- A ring inside the body of a toy robot. It closes the gap seen through the side windows and is the bottom stop for a carriage that rises 8 mm. We need 100,000 a year.
- Datum: table and upright axis, front at −y, millimetres.
- It rests at z 37 on webs by four posts of the shell, at (±36, −22.5) and (±22.5, 36). The posts are 7.5 across there and taper upward.
- Above it, another frame's rim comes down to z 56, between radii 50.2 and 52.5.
- Outside it, the shell's inner radius is about 52 at z 37 and 53 at z 56.
- Carriage: 97 across; its skirt, radii 47 to 48.4, lands at z 39.
- Arms 4.8 thick, centred at z 51.5 when down, swing through the windows: y −26 to 34, from z 47.5 up.

The posts already fix the ring's place and the upper frame's rim keeps it down, so it needs no screws. I mould it in ABS as an L-section. A flat flange from z 37 to 39 takes the carriage's skirt all round, and an upright wall a little over 2 mm thick closes the gap behind the windows' edges. Above the blend at its foot, the wall stays more than 1 mm clear of the carriage.

Four round lugs, 11 mm across, fit round the posts with 0.15 mm on each side. The top ends at z 55.85, so the rim above closes with 0.15 mm to spare and can't be held open.

The wall is cut away for the arms. Its sill is at z 48.2, which leaves 0.9 mm under a lowered arm. At the rear of each window a 2.5 mm jamb stands in.

The part in FreeCAD (millimetres):

```python
"""Lower frame."""

import math
import FreeCAD as App
import Part
from FreeCAD import Vector

BLEND = 0.6
BODY_R = 55
SEAM_Z = 56
SEAM_GAP = 0.15
WINDOW_Y, WINDOW_Z, WINDOW_R, WINDOW_DRAFT, JAMB, SILL = (-26, 34), (47.5, 65), 1.5, 3, 2.5, 0.7
WELL_R = 42.5
WELL_ANGLES = (-32, 58)
WELL_OUT = 6.8
WELL_DRAFT = 0.55
FRAME_R, FRAME_IN, FLANGE_R, FLANGE_Z, DECK_Z = 52.5, 50.2, 44, (37, 39), 73


def lean(high, draft):
    return abs(high) * math.tan(math.radians(draft))


def polar(r, degrees):
    return Vector(r * math.cos(math.radians(degrees)), r * math.sin(math.radians(degrees)), 0)


def both_sides(*points):
    return [(side * p.x, p.y) for p in points for side in (1, -1)]


def bore(d, x, y, mouth, end, lead=0.3):
    """A core pin's hole along z, with a lead-in at its mouth."""
    base = Vector(x, y, mouth)
    hole = Part.makeCylinder(d / 2, end - mouth, base)
    return hole.fuse(Part.makeCone(d / 2 + lead, d / 2, lead, base))


def outline(points):
    """A closed polygon as a face."""
    return Part.Face(Part.makePolygon(points + points[:1]))


def round_rim(shape, r, z, radius):
    """Fillet the circular edge of radius r at height z."""
    edges = [e for e in shape.Edges if isinstance(e.Curve, Part.Circle)
             and abs(e.Curve.Radius - r) < 0.01 and abs(e.Curve.Center.z - z) < 0.01]
    return shape.makeFillet(radius, edges)


def window(jamb=0, sill=0):
    """The side windows, which open at the seam; in the frames a jamb stands in at the rear, and a sill below."""
    front, rear, low, high = WINDOW_Y[0], WINDOW_Y[1] - jamb, WINDOW_Z[0] + sill, WINDOW_Z[1]
    more = lean(high - SEAM_Z, WINDOW_DRAFT)
    corners = [(front, low), (rear, low), (rear + more, SEAM_Z), (rear, high), (front, high), (front - more, SEAM_Z)]
    prism = outline([Vector(-BODY_R, y, z) for y, z in corners]).extrude(Vector(2 * BODY_R, 0, 0))
    edges = [e for e in prism.Edges if e.BoundBox.XLength > BODY_R and abs(e.CenterOfMass.z - SEAM_Z) > 1]
    return prism.makeFillet(WINDOW_R, edges)


def well_d(z):
    """A screw well's outside at this height."""
    return WELL_OUT + 2 * lean(DECK_Z - z, WELL_DRAFT)


WELLS = both_sides(*[polar(WELL_R, angle) for angle in WELL_ANGLES])

(low, seat), top = FLANGE_Z, SEAM_Z - SEAM_GAP
profile = [(FLANGE_R, low), (FRAME_R - 0.7, low), (FRAME_R, top), (FRAME_IN, top), (FRAME_IN - 0.5, seat), (FLANGE_R, seat)]
frame = outline([Vector(x, 0, z) for x, z in profile]).revolve(Vector(0, 0, 0), Vector(0, 0, 1), 360)
frame = round_rim(frame, FRAME_R - 0.7, low, 1.2)
frame = round_rim(frame, FRAME_IN - 0.5, seat, BLEND)
frame = frame.cut(window(JAMB, SILL))

# lugs round the shell's wells locate it; the upper frame's rim keeps it down
lugs = [Part.makeCylinder(11 / 2, seat - low, Vector(x, y, low)) for x, y in WELLS]
frame = frame.multiFuse(lugs).removeSplitter()
for x, y in WELLS:
    frame = frame.cut(bore(well_d(low) + 0.3, x, y, low, seat))

result = frame.removeSplitter()
Part.show(result)
```
